We need 48,000 of these a year, to fix a bought castor under each end of a steel cross foot. The foot is a 4 mm S355 strap. Measured from its middle, its underside is flat from 108 to 134 mm, and the castor's axis is at 125 mm. Beyond that the strap's end turns down, with its inner face at 148 mm and its lower edge 20 mm below the flat. The castor has an M8 x 1.25 stem 15 mm long above a 13 mm hexagon, which a spanner must reach, and a spring washer 16 mm across and 0.5 mm thick goes between. One castor carries up to 160 N, and a braked wheel may take 100 N sideways at the floor, 52 mm below the top of the hexagon. The foot is powder coated for indoor use.

The strap is only 4 mm thick, too thin to hold an M8 stem, so it needs a threaded piece welded underneath. A low-carbon cold-heading steel, C10C, welds well, and at 48,000 a year heading wastes far less than turning. The boss is headed with its hole, then tapped, and coated with the foot after welding, with the thread masked.

It is 20 mm high, level with the turned-down end, so the castor's hexagon stays below the strap and a spanner gets to it. The diameter is 16 mm, matching the washer, and it sits inside the flat.

The thread is 16.5 mm deep. The stem enters 14.5 mm past the washer, so it tightens before it bottoms. Above that the bore goes on at 6.8 mm.

A 100 N side load acts 72.5 mm below the strap: 7.3 Nm, or about 19 MPa in the bored section.

The part in CadQuery (millimetres):

```python
"""Castor boss. Tapped M8 for the castor's stem, and welded under the foot.

The origin is on the castor's axis, at the boss's lower end; the strap's underside is at z = 20.
"""

import cadquery as cq

BOSS_D, BOSS_H = 16, 20
BOSS_BORE, BOSS_THREAD_L, BOSS_EDGE_R = 6.8, 16.5, 0.5
STEM_D = 8

boss = (
    cq.Workplane("XY")
    .circle(BOSS_D / 2)
    .extrude(BOSS_H)
    .edges("%CIRCLE")
    .fillet(BOSS_EDGE_R)
    .faces("<Z")
    .workplane()
    .cboreHole(BOSS_BORE, STEM_D, BOSS_THREAD_L)
)

result = boss
```
